A robot's tilt reducer needs its outer end closed against wash water and its oil kept in. The reducer's face is 220 mm across, with a 160 mm nose standing 10 mm proud of it and twelve M8 screws of class 12.9 on a 196 mm circle that pass through the closure and the reducer's 18 mm flange into the housing behind, and together hold 3,500 N·m by friction. The reducer brings its own O-ring for this joint. The closure must also offer a way to fill and drain oil, and carry a small hose clamp on the reducer's axis with two M6 screws 36 mm apart; 1,000 a year.

Each M8 must hold 3,500 / (12 × 0.098) = 3.0 kN by friction, so the closure is part of the clamped joint and needs a solid rim. It is sand cast in A356 with a rim about 30 mm wide, and heat treated to the T6 temper. The joint face and the 160 mm pilot are then turned, the pilot 12 mm deep to clear the 10 mm nose.

The screw heads sit on hardened 16 mm washers in 17 mm counterbores on 11 mm of metal, cut down through the rounded shoulder. At a friction coefficient of 0.15 each screw must clamp with 3.0 / 0.15 = 20 kN, which on the 69 mm² between a bare 13 mm head and its 9 mm hole would be 290 MPa. A356 bears about 230 MPa even in the T6 temper, and far less as cast, so bare heads would sink in and the joint would slacken. The washers' 137 mm² bring even the full 29 kN of a class 12.9 screw down to about 210 MPa. They are 1.6 mm thick, so M8 screws 50 mm long reach 50 - 1.6 - 11 - 18 = 19.4 mm into the housing. The crown is cast 42 mm high and sheds water. Its middle is milled flat at 40 mm for the clamp. There the roof is 16 mm thick, so the M6 holes end about 2.5 mm short of the oil.

An M14 oil port stands 52 mm off centre. As the wrist turns it up or down, it fills or drains. Tumbling removes the burrs.

The part in build123d (millimetres):

```python
"""Reducer dome, sand cast in A356-T6."""

import math
from functools import cache
from typing import NamedTuple
from build123d import *

STOCK = 3  # on machined faces of castings
REGISTER = 0.2
DOWEL_D = 10
SLOT_FIT, SLOT_PLAY = 0.02, 1  # the room of a dowel across and along its slot
PITCH = {3: 0.5, 4: 0.7, 5: 0.8, 6: 1, 8: 1.25, 10: 1.5, 12: 1.75, 16: 2, 20: 2.5, 24: 3}
CLEAR = {3: 3.4, 4: 4.5, 5: 5.5, 6: 6.6, 8: 9, 10: 11, 12: 13.5, 16: 17.5, 20: 22, 24: 25}
X, Y, Z = Vector(1, 0, 0), Vector(0, 1, 0), Vector(0, 0, 1)
ON_BASE = (Align.CENTER, Align.CENTER, Align.MIN)


class Holes(NamedTuple):
    """Like holes drilled into a face. tap: the thread's depth; spot: diameter and height of a spot face or counterbore above it."""
    at: Plane
    spots: list
    d: float
    depth: float
    tap: float = 0
    spot: tuple = None
    ream: bool = False
    fine: float = 0

    @property
    def pitch(self):
        return self.fine or PITCH[self.d]

    @property
    def drill(self):
        return round(self.d - self.pitch, 2) if self.tap else self.d - 0.25 if self.ream else self.d

    def places(self, lift=0):
        return [self.at.location * Pos(x, y, lift) for x, y in self.spots]


class Seat(NamedTuple):
    """A machined round floor and the wall above it. inner: the opening in the floor; cored: the bore as cast."""
    at: Plane
    d: float
    height: float = STOCK + 1
    inner: float = 0
    cored: float = 0


class Pocket(NamedTuple):
    """A milled floor whose outline runs round circles."""
    at: Plane
    circles: list
    height: float = STOCK + 1


class Slot(NamedTuple):
    """A dowel's hole, drawn out along X: it grips the dowel across, and forgives its distance from the other fits."""
    at: Plane
    depth: float
    d: float = DOWEL_D

    @property
    def circles(self):
        return [(x, y, (self.d + SLOT_FIT) / 2) for x, y in pair(SLOT_PLAY)]

    @property
    def pilot(self):
        return Holes(self.at, CENTRE, self.d - 0.5, self.depth)


class Lead(NamedTuple):
    """The 30 degree lead-in for a seal at the mouth of a bore."""
    at: Plane
    d: float
    length: float


class Vee(NamedTuple):
    """A straight 90 degree groove along X."""
    at: Plane
    length: float
    depth: float


def face(normal, x=0, y=0, z=0):
    """A work plane through a point."""
    return Plane((x, y, z), x_dir=X if abs(normal.X) < 1e-9 else Z.cross(normal) * math.copysign(1, normal.X), z_dir=normal)


def polar(radius, angle, x=0, y=0):
    return x + radius * math.cos(math.radians(angle)), y + radius * math.sin(math.radians(angle))


def circle_of(pcd, count, start=0):
    return [polar(pcd / 2, start + 360 * k / count) for k in range(count)]


def pair(a, x=0, y=0):
    return [(x - a / 2, y), (x + a / 2, y)]


CENTRE = [(0, 0)]


def tapped(at, spots, size, thread, **more):
    return Holes(at, spots, size, thread + 2 * PITCH[size], thread, **more)


def cleared(at, spots, size, thickness, **more):
    return Holes(at, spots, CLEAR[size], thickness + 1, **more)


class Reducer(NamedTuple):
    """A cycloidal unit. The case's flange stands on z = 0, its spigot is below, the carrier's face is at z = output."""
    d: float
    flange: float
    spigot: float
    below: float
    nose: float
    carrier: float
    output: float
    case_screw: int
    case_spots: list
    carrier_screw: int
    carrier_spots: list
    bore: float
    spigot_play: float = REGISTER
    carrier_play: float = REGISTER


A5_PCD = 97
R5 = Reducer(220, 18, 160, 46, 28, 116, -54, 8, circle_of(196, 12, 15), 8, [spot for k, spot in enumerate(circle_of(A5_PCD, 18)) if k % 9], 34)
PLUG_THREAD = 14
TOOL_CLAMP_SCREWS = 36


def oil_port(at, depth, rise=8):
    return Holes(at, CENTRE, PLUG_THREAD, depth, 13, (22, rise) if rise else None, fine=1.5)


DOME_HEIGHT = 42
DOME_CLAMP = Plane((0, 0, DOME_HEIGHT - 2), x_dir=-Y, z_dir=Z)
DOME_CUTS = {
    "face": Seat(face(-Z), R5.d + 8, inner=150),
    "pilot": Seat(face(-Z, z=12), R5.spigot, 13, 150, R5.spigot - 2 * STOCK),
    "screws": cleared(face(Z, z=11), R5.case_spots, R5.case_screw, 11 + STOCK, spot=(17, 26)),  # room for hardened 16 mm washers
    "filler": oil_port(face(Z, 0, -52, DOME_HEIGHT - 5), 18),
    "clamp pad": Seat(DOME_CLAMP, 104),
    "clamp": tapped(DOME_CLAMP, pair(TOOL_CLAMP_SCREWS), 6, 10),
}


def tangents(circles):
    """Start, end and direction of each straight of an outline that runs anticlockwise round circles (x, y, radius); a negative radius is a hollow."""
    runs = []
    for (ax, ay, ar), (bx, by, br) in zip(circles, [*circles[1:], circles[0]]):
        way = math.atan2(by - ay, bx - ax) + math.asin((ar - br) / math.hypot(bx - ax, by - ay))
        out = math.degrees(way) - 90
        runs.append((polar(ar, out, ax, ay), polar(br, out, bx, by), (math.cos(way), math.sin(way))))
    return runs


def belt(circles):
    """The sketch of such an outline."""
    with BuildSketch(mode=Mode.PRIVATE) as sketch:
        if len(circles) == 1:
            with Locations(circles[0][:2]):
                Circle(circles[0][2])
        else:
            runs = tangents(circles)
            with BuildLine():
                for (a, b, way), (c, _, _) in zip(runs, [*runs[1:], runs[0]]):
                    Line(a, b)
                    if math.dist(b, c) > 1e-6:
                        TangentArc(b, c, tangent=way)
            make_face()
    return sketch.sketch


def turned(outside, inside=None, at=Plane.XY, blends=(), mode=Mode.ADD):
    """A solid of revolution between two (radius, z) lines; blends: (point, radius) of corners that are rounded."""
    inside = inside or [(0, outside[0][1]), (0, outside[-1][1])]
    with BuildSketch(Plane.XZ, mode=Mode.PRIVATE) as half:
        with BuildLine():
            Polyline(*dict.fromkeys([*outside, *inside[::-1]]), close=True)
        make_face()
        for point, radius in blends:
            fillet(half.vertices().sort_by_distance((*point, 0))[0], radius)
    revolve(at.location * half.sketch, Axis(at.origin, at.z_dir), mode=mode)


def machine(*features):
    """Cuts seats, pockets and holes into the part in hand."""
    cutters = []
    for f in features:
        with BuildPart(mode=Mode.PRIVATE) as cut:
            if isinstance(f, Seat):
                Cylinder(f.d / 2, f.height, align=ON_BASE)
            elif isinstance(f, Pocket):
                extrude(belt(f.circles), f.height, dir=Z)
            elif isinstance(f, Slot):
                extrude(belt(f.circles), f.depth, dir=-Z)
                turned([(0, -f.depth - 0.3 * f.pilot.d), (f.pilot.d / 2, -f.depth)])
            elif isinstance(f, Lead):
                turned([(f.d / 2, -f.length), (f.d / 2 + f.length * math.tan(math.radians(30)), 0)])
            elif isinstance(f, Vee):
                with Locations(Rot(45, 0, 0)):
                    Box(f.length, *[f.depth * math.sqrt(2)] * 2)
            else:
                full = f.tap or f.depth - f.ream * (f.d < 12)
                line = [(0, -f.depth - 0.3 * f.drill), (f.drill / 2, -f.depth), (f.drill / 2, -full), (f.d / 2, -full), (f.d / 2, 0)]
                turned(line + ([(f.spot[0] / 2, 0), (f.spot[0] / 2, f.spot[1])] if f.spot else []))
        cutters += [at * cut.part for at in (f.places() if isinstance(f, Holes) else [f.at.location])]
    add(cutters, mode=Mode.SUBTRACT)


@cache
def dome_casting():
    rim, hollow = (R5.d / 2 - 2, DOME_HEIGHT - 8), (R5.spigot / 2 - STOCK - 1.5, DOME_HEIGHT - 19)
    with BuildPart() as dome:
        turned([(R5.d / 2, -STOCK), rim, (30, DOME_HEIGHT), (0, DOME_HEIGHT)], [(R5.spigot / 2 - STOCK, -STOCK), hollow, (0, DOME_HEIGHT - 18)],
               blends=[(rim, 24), ((30, DOME_HEIGHT), 200), (hollow, 8)])
    return dome.part


with BuildPart() as dome:
    add(dome_casting())
    machine(*DOME_CUTS.values())

result = dome.part
```
